- This sheet belongs to the ring that closes the magnetic circuit behind twelve wound stator teeth.
- Inside: teeth 4.0 mm wide, every 30°, with flat tips 25.1 mm from the axis. The ring is heated, dropped over them and must grip when cold.
- Insulator tongues 4.0 mm wide reach 25.0 mm at the same angles, and the ring passes over them.
- Between the tips, the coils' flat outer faces lie 24.5 mm from the axis.
- Outside: an aluminium frame with a 55.00 mm bore is shrunk on, and must still hold when both are 100 K warmer.
- The frame has one groove, 3.3 mm wide and 28.9 mm deep from the axis, in line with a tooth. It sets the stator's angle.
- 110 sheets make a 55 mm pack; 2.2 million a year, one piece per stroke.

Two shrink fits set this ring. Outside it measures 55.09 mm. Warmed by 100 K, the aluminium gains 55 × 11 × 10⁻⁶ × 100 = 0.06 mm on the steel, so 0.03 mm of grip is left. Inside, the notch floors lie at 25.09 mm, 0.01 mm short of the tooth tips. At 180 °C the ring opens enough to drop over them with about 0.07 mm of play.

The notches are 4.1 mm wide, so they clear the teeth's flanks and grip only on the tips. Between them the inside is a twelve-sided polygon with flats at 24.6 mm, 0.1 mm outside the coils. At its corners the ring is thinnest, 2.08 mm. That is just over half a tooth's width, and each tooth's flux splits two ways.

A 3 mm tongue reaches 28.6 mm and sets the angle in the frame's groove. Sheets are 0.5 mm M400-50A with bonding varnish. A compound die cuts rim and notches in one stroke, so they stay true to each other.

CAD program (build123d, mm):

```python
"""Yoke lamination."""

from build123d import *

SLOTS = 12
SHEET = 0.5
STATOR_D = 55
SHRINK_FIT = 0.09
YOKE_KEY_ANGLE = 60
YOKE_KEY_W = 3
YOKE_KEY_R = 28.6
TOOTH_W = 4
TOOTH_TIP = 25.1
YOKE_FLAT, TOOTH_PLAY, TOOTH_FIT = 24.6, 0.1, 0.01  # the notches clear the teeth's flanks, and the yoke is shrunk onto their tips
TUBE_W = TOOTH_W + TOOTH_PLAY


def yoke_outline():
    with BuildSketch() as yoke:
        Circle((STATOR_D + SHRINK_FIT) / 2)
        with PolarLocations(YOKE_KEY_R, 1, YOKE_KEY_ANGLE):
            RectangleRounded(3, YOKE_KEY_W, 0.4, align=(Align.MAX, Align.CENTER))
        RegularPolygon(YOKE_FLAT, SLOTS, major_radius=False, rotation=180 / SLOTS, mode=Mode.SUBTRACT)
        with PolarLocations(TOOTH_TIP - TOOTH_FIT, SLOTS):  # notches that key the teeth
            Rectangle(2, TUBE_W, align=(Align.MAX, Align.CENTER), mode=Mode.SUBTRACT)
    return yoke.sketch


with BuildPart() as yoke:
    extrude(yoke_outline(), amount=SHEET)

result = yoke.part
```
